A robot's column must turn 180° each way from its middle position, yet hit a solid stop soon after. This part is that stop. It rocks on a pin, and a lug on the column throws it from one side to the other.
- Datum: the pin's axis, Ø25, level and pointing at the column.
- The slot for it is 42 mm wide along the pin.
- Two soft pads, 48 mm long, are centred 96 mm to either side, their tops 20 mm below the pin. They may be squeezed from 16 to 8 mm.
- The lug is 40 mm wide and passes 184 to 293 mm above the pin. At 180° it stands centred over the pin.
- Room: 125 mm to each side, 250 above, and 50 below within 40 mm of the middle.
- An overrun brings 6.2 kJ. The pin and the casting must survive it; this part needn't.
- Outdoor-grade rust protection isn't needed, but splashes occur. 800 a year.

Since this part may be sacrificed, it should bend and not snap. S235 does that, and 40 mm plate fills the slot with 1 mm to spare on each side. It is plasma cut, drilled 25.25 mm for the pin, and zinc plated.

Two wings reach 112 mm out to the pads. Their undersides slope by 21°, so the lever first touches a pad at 13° of lean and lies nearly flat on it at 20°, with the pad half squeezed. With the lug centred at 180°, its lower edge pushes the flank under the 96 mm wide head to about 18°, so the column gets its full half turn.

The neck tapers above a 40 mm fillet. At the fillet's end it is 80 mm wide and, at the 225 MPa of plate this thick, yields at 225 × 40 × 80² / 4 = 14.4 kN m. The lug's lower edge bears on the leaning lever some 120 mm higher, so that takes 120 kN. Stopping 6.2 kJ then takes up to 52 mm of bending, less as the steel hardens and the force rises toward 145 kN. At 120 kN, 190 mm above the pin, the pad bears 120 × 190 / 96 = 238 kN and is crushed. The wing is 45 mm deep at the pad's inner edge, 24 mm from the pad's middle, and yields there at 225 × 40 × 45² / 4 / 24 = 190 kN. So it bends before the neck does, and the column runs a little further. All that is still to be tested.

CAD program (FreeCAD, mm):

```python
"""Stop lever, lying flat: y is up when fitted, and the pin's axis runs along z through x = 0, y = 52."""

import math
import FreeCAD as App
import Part
from FreeCAD import Vector


def both_sides(half):
    return [*half, *((u, -v, r) for u, v, r in reversed(half))]


def rounded(points):
    """The path round corners (u, v, radius): for each corner, where its arc starts, peaks and ends."""
    path = []
    for before, here, after in zip(points[-1:] + points[:-1], points, points[1:] + points[:1]):
        at, radius = Vector(*here[:2], 0), here[2]
        back = (Vector(*before[:2], 0) - at).normalize()
        on = (Vector(*after[:2], 0) - at).normalize()
        half = back.getAngle(on) / 2
        run = radius / math.tan(half)
        peak = at + (back + on).normalize() * (radius / math.sin(half) - radius)
        path.append((at + back * run, peak, at + on * run))
    return path


def sketch(path):
    edges = []
    for (start, peak, end), following in zip(path, path[1:] + path[:1]):
        edges.append(Part.Arc(start, peak, end).toShape())
        edges.append(Part.LineSegment(end, following[0]).toShape())
    return Part.Face(Part.Wire(edges))


LEVER_THICK = 40
LEVER_PIVOT = (0, 52)
LEVER_PIN = 25
LEVER_SIDE = [(x, z, radius) for z, x, radius in both_sides([(12, 20, 20), (35, 38, 10), (63, 112, 8), (84, 112, 8), (92, 42, 40), (220, 34, 80), (270, 48, 8), (292, 46, 8)])]

blank = sketch(rounded(LEVER_SIDE)).extrude(Vector(0, 0, LEVER_THICK))
pivot = Part.makeCylinder((LEVER_PIN + 0.25) / 2, LEVER_THICK + 2, Vector(*LEVER_PIVOT, -1))

result = blank.cut(pivot)
Part.show(result)
```
